This sliding plate joins a steered drive unit to two guide posts. x is across, y back from the swivel axis.

- Below, centre: bearing housing, 70 diameter, four M8 on an 86 circle at 45°.
- Below, x ±202: post bushes, 34 diameter, four M5 each on a 46 circle at 45°. They must float until aligned.
- On top: cam bearings, M5 at x ±182, y 34 and 46; ears of the two lifting cams, which rest on the plate at x ±197.5, y 47 to 55, as the release lever's lower stop; swivel buffers, M6 at x ±70, y 18, taking 670 N sideways; sensor bracket at y 38.9, M4 at x 87 and 102, 3 mm dowels at x 77 and 112; cable tray, M3 at x −105 and 150, y ±42; damper lug at x −146.5, y 10.
- A stop arm turns 1 mm above the plate.

Springs press down at the posts with up to 275 N each. The plate lifts out between rail flanges 440 apart, notched to x ±231 over y ±30. Four seats welded on the flanges reach in to x ±213.5, over y 35 to 61 and −35 to −61. 150 a year.

The springs bend the plate with 275 N × 202 mm = 56 N m. Its weakest section lies across the central bore, where 39.7 mm of the 110 width remain. At 8 mm thick that gives about 131 MPa, without counting the housing bolted below, and S235 stands it.

The outline follows the way out. The body is 424 wide and passes between the seats on the flanges, 427 apart, with 1.5 mm to spare on each side. The outer bush screws sit at x 218, beyond the body, so a tongue 54 wide reaches x ±229 and passes the notches.

The post holes are 35 for bushes of 34, so each bush can find its post before it is tightened. The housing's screws are countersunk, because the stop arm passes 1 mm above.

The plate is laser-cut, then drilled and tapped. The two dowel holes are reamed, since they set the sensor's position. It is zinc-plated after the damper's lug is welded on.

CAD program (build123d, mm):

```python
"""Carrier."""

import math
from build123d import *

SLAB = 8
POST_X = 202
CARRIER_HALF = 212
CARRIER_DEEP = 55
CARRIER_TONGUE = 27
BUSH_D = 34
BUSH_PCD = 46
CAM_BLOCK_X = 182
CAM_BLOCK_SCREWS = (34, 46)
BUFFER_D = 16
HOUSING_D = 70
HOUSING_PCD = 86
ARM_WIDE = 20
ARM_BUFFER_X = 70
MODULE = 1
GEAR_TEETH = 66
PINION_TEETH = 44
POT_XV = MODULE * (GEAR_TEETH + PINION_TEETH) / 2 * math.cos(math.radians(45))
POT_FOOT_SCREWS = (87, 102)
POT_DOWELS = (77, 112)
CABLE_TRAY_SCREWS = [(x, v) for x in (-105, 150) for v in (-42, 42)]
CLEAR = {3: 3.4, 4: 4.5, 5: 5.5, 6: 6.6, 8: 9, 10: 11}
SUNK_HEAD = 2.24  # times the thread
LEAD_IN = 0.5
BOTH = (1, -1)


def pair(x, y):
    return [(s * x, y) for s in BOTH]


def polar(radius, degrees):
    return radius * math.cos(math.radians(degrees)), radius * math.sin(math.radians(degrees))


def circle_of(pcd, count, start=0):
    return [polar(pcd / 2, start + k * 360 / count) for k in range(count)]


def holes(plane, points, d, depth):
    with Locations(*[plane.location * Pos(*p) for p in points]):
        Hole(d / 2, depth)


def sunk_holes(plane, points, thread, depth):
    with Locations(*[plane.location * Pos(*p) for p in points]):
        CounterSinkHole(CLEAR[thread] / 2, SUNK_HEAD * thread / 2, depth, 90)


def seats(plane, points, d, depth):
    """Holes with a lead-in at the plane."""
    with Locations(*[plane.location * Pos(*p) for p in points]):
        CounterSinkHole(d / 2, d / 2 + LEAD_IN, depth, 90)


def flat(long, wide, thick, corner=2):
    with BuildSketch() as outline:
        RectangleRounded(long, wide, corner)
    extrude(outline.sketch, amount=thick)


ARM_BUFFERS = pair(ARM_BUFFER_X, (ARM_WIDE + BUFFER_D) / 2)

top = Plane.XY.offset(SLAB)
with BuildPart() as carrier:
    flat(2 * CARRIER_HALF, 2 * CARRIER_DEEP, SLAB, 4)
    flat(2 * (POST_X + CARRIER_TONGUE), 2 * CARRIER_TONGUE, SLAB, 4)
    holes(top, [(0, 0)], HOUSING_D + 0.3, SLAB)
    sunk_holes(top, circle_of(HOUSING_PCD, 4, 45), 8, SLAB)
    holes(top, pair(POST_X, 0), BUSH_D + 1, SLAB)
    holes(top, [(x + a, b) for x, _ in pair(POST_X, 0) for a, b in circle_of(BUSH_PCD, 4, 45)], 5, SLAB)
    holes(top, [p for v in CAM_BLOCK_SCREWS for p in pair(CAM_BLOCK_X, v)], 5, SLAB)
    holes(top, ARM_BUFFERS, 6, SLAB)
    holes(top, [(x, POT_XV) for x in POT_FOOT_SCREWS], 4, SLAB)
    holes(top, CABLE_TRAY_SCREWS, 3, SLAB)
    seats(top, [(x, POT_XV) for x in POT_DOWELS], 3, SLAB)

result = carrier.part
```
